Second in a greased robot gearbox, this gear takes up to 7 mN m from the motor's pinion at 7,200 rpm and passes it on, turning on a fixed 2 mm steel pin. With z along the pin, the pinion (9 teeth, module 0.5, shift +0.4, z 9 to 13) runs 9.75 mm away and must turn 3.33 times faster, and the driven wheel (36 teeth, module 0.5, shift -0.8, z 9 to 10.2) runs 11.75 mm away on the other side and must turn three times slower. Below lies another gear's face at z 8.3; above, the case offers a ring-shaped collar at z 12.4, 5 to 7 mm across, with a well inside it to z 13.7, and 6,000 gears are made a year.

Both ratios fix the teeth: a wheel of 30 and a pinion of 12, moulded as one piece in acetal. The wheel, 1.2 mm thick, starts at z 11.1, so it clears the driven wheel by 0.9 mm. The small pinion is shifted by +0.35 against undercut. At the stall it carries 7 / 2.94 = 2.4 N, about 14 MPa over the driven wheel's 1.2 mm.

A thin wheel on a thin pin tends to tilt. A 4.2 mm hub therefore runs on into the well, up to z 13, and makes the bore 4.6 mm long, of which 4.0 mm between the end chamfers guides the gear. With 0.05 mm of play the rim can tip by only 0.05 / 4.0 x 7.8 = 0.10 mm.

The wheel's face runs on the collar with 0.2 mm of end play, 0.1 mm above and 0.1 mm below, so the hub's end touches nothing. That is where the mould's gate goes, since its scar has 0.6 mm of room even with the wheel against the collar.

CAD program (build123d, mm):

```python
"""First gear."""

import math
from collections import namedtuple
from build123d import *

UP = (Align.CENTER, Align.CENTER, Align.MIN)
DOWN = (Align.CENTER, Align.CENTER, Align.MAX)
SIDES = (1, -1)  # left, right
Teeth = namedtuple("Teeth", "module count shift outside")
FIRST_WHEEL = Teeth(0.5, 30, -0.4, 15.55)
FIRST_PINION = Teeth(0.5, 12, 0.35, 7.3)
PRESSURE_ANGLE = 20
DEDENDUM, ROOT_ROUND = 1.35, 0.55  # in modules; each gap ends in a full round, at least so high
BACKLASH = 0.1
TOOTH_CHAMFER = 0.25  # on the ends that enter the mesh
END_PLAY = 0.1
THIRD_LEVELS = (6.7, 8.3)
FIRST_LEVELS = (11.1, 12.3)
FIRST_Z = THIRD_LEVELS[1] + END_PLAY
GEAR_HUB_D, GEAR_HUB_TOP = 4.2, 13  # the long hub keeps the gear square
PIN_BORE = 2.05
DRAFT = 0.6


def spread(length):
    """What the draft adds over a length."""
    return length * math.tan(math.radians(DRAFT))


def level(z, way, x=0):
    """The plane at a level, facing up or down."""
    return Plane((x, 0, z), x_dir=(1, 0, 0), z_dir=(0, 0, way))


def core_pin(diameter, depth):
    """The room of a drafted pin that stands on z = 0 and has the diameter at its tip."""
    with BuildPart() as pin:
        Cone(diameter / 2 + spread(depth), diameter / 2, depth, align=UP)
    return pin.part


def gear_outline(teeth, tooth_at):
    """Involute teeth with full round roots, one of them pointing at the angle tooth_at."""
    alpha, step = math.radians(PRESSURE_ANGLE), 2 * math.pi / teeth.count
    pitch, tip = teeth.module * teeth.count / 2, teeth.outside / 2
    base = pitch * math.cos(alpha)
    root = pitch + teeth.module * (teeth.shift - DEDENDUM)
    foot = max(base, root + ROOT_ROUND * teeth.module)
    thickness = teeth.module * (math.pi / 2 + 2 * teeth.shift * math.tan(alpha)) - BACKLASH / 2

    def flank(radius, side, turn=0):
        angle = math.acos(min(base / radius, 1))
        at = turn + side * (thickness / (2 * pitch) + (math.tan(alpha) - alpha) - (math.tan(angle) - angle))
        return radius * math.cos(at), radius * math.sin(at)

    with BuildLine() as tooth:  # and the gap after it
        for side in SIDES:
            ThreePointArc(*[flank(radius, side) for radius in (foot, (foot + tip) / 2, tip)])
        ThreePointArc(flank(tip, -1), (tip, 0), flank(tip, 1))
        ThreePointArc(flank(foot, 1), flank(root, 0, step / 2), flank(foot, -1, step))
    with BuildSketch() as outline:
        make_face([edge.rotate(Axis.Z, tooth_at + k * 360 / teeth.count) for k in range(teeth.count) for edge in tooth.edges()])
    return outline.sketch


def toothed(teeth, tooth_at, low, high):
    """A toothed disc between two levels, its teeth chamfered at their lower end."""
    tip = teeth.outside / 2
    with BuildPart() as disc:
        extrude(Plane.XY.offset(low) * gear_outline(teeth, tooth_at), high - low, dir=(0, 0, 1))
        with BuildSketch(Plane.XZ):
            Polygon((tip - 2 * TOOTH_CHAMFER, low - TOOTH_CHAMFER), (tip + TOOTH_CHAMFER, low - TOOTH_CHAMFER), (tip + TOOTH_CHAMFER, low + 2 * TOOTH_CHAMFER), align=None)
        revolve(axis=Axis.Z, mode=Mode.SUBTRACT)
    return disc.part


pinion = FIRST_PINION
wheel = FIRST_WHEEL
start = FIRST_Z
levels = FIRST_LEVELS
top = GEAR_HUB_TOP
on_lay_pin = True

phase = lambda teeth: 180 + 180 / teeth.count if on_lay_pin else 0
with BuildPart() as gear:
    add(toothed(pinion, phase(pinion), start, levels[0]))
    add(toothed(wheel, phase(wheel), *levels))
    if top > levels[1]:
        with Locations((0, 0, levels[1])):
            add(core_pin(GEAR_HUB_D, top - levels[1]))
    Hole(PIN_BORE / 2, depth=2 * top)
    with Locations(level(top, 1), level(start, -1)):
        Cone(PIN_BORE / 2, PIN_BORE / 2 + 0.2, 0.3, align=DOWN, mode=Mode.SUBTRACT)

result = gear.part
```
